In an incubator with a shaken platform, a shelf for still cultures hangs on four wire clips. Four uprights on the chamber's side walls hold the clips at a choice of heights.

- Wall: flat stainless sheet, 630 mm from floor to ceiling.
- Clip: a hook of 2 mm wire with two prongs, 6.4 mm across both. It goes in from the front, drops over an edge up to 2.4 mm thick and reaches 4.4 mm behind the front face. The hook is 7.6 mm high. In front, the clip stands out 23 mm and hangs 13 mm below the edge.
- Heights: every 25 mm, from 100 to 575 mm above the floor.
- Load: 32 N a clip, from 100 N on the shelf and its own 28 N; 128 N if one clip takes it all.
- Platform: it swings close by, so nothing may stand more than 12 mm off the wall. It comes within 22 mm of the wall, at 57 to 65 mm above the floor.
- Spills: up to 15 mm deep on the floor.
- 80 °C, 70% ethanol.
- 1,600 uprights a year.

The hook needs a free space behind its edge, and a channel gives that without piercing the chamber wall. I fold 1 mm stainless 304 to a channel 18 mm wide and 10 mm deep, and weld its legs to the wall. Inside it is 9 mm deep, against the 4.4 mm that the hook reaches back, and it stays within the 12 mm allowed.

Twenty slots, 7 mm wide and 11 mm high, are laser-cut at 25 mm pitch. The width guides the two prongs with 0.3 mm on each side. The height lets the 7.6 mm hook in before it drops over the lower edge.

The first slot is 100 mm above the floor. At 50 and 75 mm the platform leaves no room for a shelf, and it would strike a clip at 75 mm, which stands 10 + 23 = 33 mm off the wall, 11 mm into the platform's path, and hangs down to 62 mm. A clip in the first slot hangs down to 100 - 13 = 87 mm, 22 mm above the platform's top.

That edge is strong enough in 1 mm sheet. With the whole shelf load on one clip, two prongs of 2 mm press on it with 128 / (2 × 2 × 1) = 32 MPa.

The channel is 580 mm long and starts 25 mm above the floor, so a spill 15 mm deep doesn't reach into it. It is passivated after welding.

CAD program (build123d, mm):

```python
"""Pilaster. A channel with its slotted face on x = 0 and its legs toward -x. The chamber's floor is at z = 275."""

from build123d import *

ON_FOOT = (Align.CENTER, Align.CENTER, Align.MIN)
CUT = Mode.SUBTRACT
STAINLESS = 1
PILASTER_Z = (300, 880)
PILASTER = (18, 10)
RUNG, RUNG_PITCH, RUNG_COUNT, FIRST_RUNG = (7, 11), 25, 20, 375  # first rung: the lower edge of the lowest slot, whose clip clears the platform


def bent(plane, points, t, span, r=None):
    """A bent sheet whose middle runs through the points, between two offsets of the plane. The inside radius is r, or t if none is given."""
    with BuildPart() as part:
        with BuildSketch(plane.offset(span[0])):
            with BuildLine():
                FilletPolyline(*points, radius=(r or t) + t / 2)
            trace(line_width=t)
        extrude(amount=span[1] - span[0], dir=plane.z_dir)
    return part.part


with BuildPart() as part:
    e, (width, deep) = STAINLESS / 2, PILASTER
    add(bent(Plane.XY, [(-deep, e - width / 2), (-e, e - width / 2), (-e, width / 2 - e), (-deep, width / 2 - e)], STAINLESS, PILASTER_Z))
    with Locations(*[(0, 0, FIRST_RUNG + i * RUNG_PITCH) for i in range(RUNG_COUNT)]):
        Box(4, *RUNG, align=ON_FOOT, mode=CUT)

result = part.part
```
